A small piece of character for our reception robot: a black bow tie on the front of its collar, 100 a year.

It sits centred, 1,256 mm over the floor. The collar is a hard painted shell. At that height its outside is a rounded oblong, 205 mm wide and about 65 mm ahead of the body's axis, and its front leans back about 38 degrees while narrowing upward. The tie must lie close to it without a visible gap. Below it, a round stud of 13 mm diameter sits on the same surface at height 1,240. The collar ends above at 1,283. Keep clear of both.

It should read as a bow tie from across the hall. No load beyond cleaning cloths and curious fingers, so nothing should catch or lift.

Cut from flat sheet, the tie would touch the collar only in the middle, because the collar curves sideways and narrows upward. So I give its back the collar's own shape, 0.15 mm off it for adhesive, and print it in PA12. A forming tool for so small a piece wouldn't pay at this number. It is painted black.

The outline is about 61 mm wide. Measured along the leaning collar, it is about 22 mm high at the ends and pinched to 14 mm in the middle by two shallow arcs, which looks like 18 and 12 mm from the front, and that pinch is what makes it read as a bow from a distance. The lower edge rises in the middle, just where the stud sits below.

It is 2.35 mm thick all over, enough to cast a shadow line and, with its edge shaped as below, too low to offer a grip. The outline's corners are rounded to 2.5 mm so that a cloth doesn't catch on them. A lower edge that is cut level would still catch: the collar leans 38 degrees, so the edge would end in a sharp lip of about 52 degrees that overhangs the collar by 1.8 mm, and a cloth or a fingernail would hook under it. So I cut the edge square to the collar, to within about 5 degrees, and round it to 1 mm along the front, all the way round. Glue over the whole back leaves the front free of screws.

CAD program (CadQuery, mm):

```python
"""Bow tie."""

import math
import cadquery as cq

BODY = [
    (40, 269, -282, 256, 2.8), (80, 273, -290, 262, 2.8), (130, 273, -290, 262, 2.8), (200, 268, -288, 252, 2.8),
    (266, 257, -279, 234, 2.7), (330, 232, -258, 206, 2.6), (420, 190, -222, 163, 2.5), (500, 158, -189, 128, 2.5),
    (575, 146, -170, 110, 2.6), (700, 158, -174, 121, 2.7), (850, 173, -177, 141, 2.8), (1000, 182, -177, 157, 2.9),
    (1120, 178, -160, 157, 2.9), (1190, 149, -118, 134, 2.9), (1250, 103, -66, 93, 2.7), (1283, 74, -43, 71, 2.5)]
BOND = 0.15
BODY_STATIONS = range(40, 1301, 20)  # heights of the loft's sections
COLLAR_T = 3.3
TIE_Z, TIE_LEAN, TIE_EDGE_R = 1256, 38, 1  # it leans back as the collar does there


def sin(degrees):
    return math.sin(math.radians(degrees))


def cos(degrees):
    return math.cos(math.radians(degrees))


def blend(rows, at):
    """The row at this place, on a curve through the rows that never overshoots them."""
    rates = [[(v - u) / (b[0] - a[0]) for u, v in zip(a, b)] for a, b in zip(rows, rows[1:])]
    slopes = [rates[0], *([2 * p * q / (p + q) if p * q > 0 else 0 for p, q in zip(a, b)] for a, b in zip(rates, rates[1:])), rates[-1]]
    if not rows[0][0] < at < rows[-1][0]:
        end = 0 if at <= rows[0][0] else -1
        return [v + s * (at - rows[end][0]) for v, s in zip(rows[end], slopes[end])]
    k = max(i for i, r in enumerate(rows) if r[0] <= at)
    h = rows[k + 1][0] - rows[k][0]
    t = (at - rows[k][0]) / h
    return [(1 + 2 * t) * (1 - t) ** 2 * a + t * (1 - t) ** 2 * h * p + t * t * (3 - 2 * t) * b + t * t * (t - 1) * h * q
            for a, b, p, q in zip(rows[k], rows[k + 1], slopes[k], slopes[k + 1])]


def rim(row, angle):
    """The point of a row's outline at an angle from the front."""
    z, half, front, back, n = row
    r = (abs(sin(angle)) ** n + abs(cos(angle)) ** n) ** (-1 / n)
    return cq.Vector(half * sin(angle) * r, (front if cos(angle) > 0 else -back) * cos(angle) * r, z)


def level_ring(z, angles):
    """Points and outward normals of the skin at one height."""
    below, row, above = (blend(BODY, z + step) for step in (-0.5, 0, 0.5))
    normals = [(rim(row, a + 0.1) - rim(row, a - 0.1)).cross(rim(above, a) - rim(below, a)).normalized() for a in angles]
    return [(rim(row, a), n) for a, n in zip(angles, normals)]


def lofted(rings):
    return cq.Solid.makeLoft([
        cq.Wire.assembleEdges([cq.Edge.makeSpline(ring, periodic=True, parameters=list(range(len(ring) + 1)))])
        for ring in rings])


SECTIONS = [level_ring(z, [90 + 7.5 * k for k in range(48)]) for z in BODY_STATIONS]


def skin(inset=0):
    """The body as one solid; inset is measured square to the skin."""
    return lofted([[p - cq.Vector(n.x, n.y, 0) * (inset / (1 - n.z ** 2)) for p, n in ring] for ring in SECTIONS])


# On the middle of the tie's front, with z square to the collar.
TIE_PLANE = cq.Plane(
    origin=(0, blend(BODY, TIE_Z)[2] - (COLLAR_T + 2.5) / cos(TIE_LEAN), TIE_Z),
    xDir=(1, 0, 0),
    normal=(0, -cos(TIE_LEAN), sin(TIE_LEAN)),
)

outline = (
    cq.Workplane(TIE_PLANE)
    .workplane(offset=-10)
    .moveTo(-31, 12.7)
    .threePointArc((0, 10.2), (31, 12.7))  # heights are measured along the leaning collar
    .lineTo(27, -11.4)
    .threePointArc((0, -3.8), (-27, -11.4))
    .close()
    .extrude(20)
    .edges(cq.selectors.ParallelDirSelector(TIE_PLANE.zDir))
    .fillet(2.5)
)

tie = (
    outline
    .intersect(cq.Workplane(obj=skin(-COLLAR_T - 2.5)))
    .cut(cq.Workplane(obj=skin(-COLLAR_T - BOND)))
    .faces(cq.selectors.DirectionMinMaxSelector(TIE_PLANE.zDir))
    .edges()
    .fillet(TIE_EDGE_R)  # so that no cloth or fingernail catches
)

result = tie
```
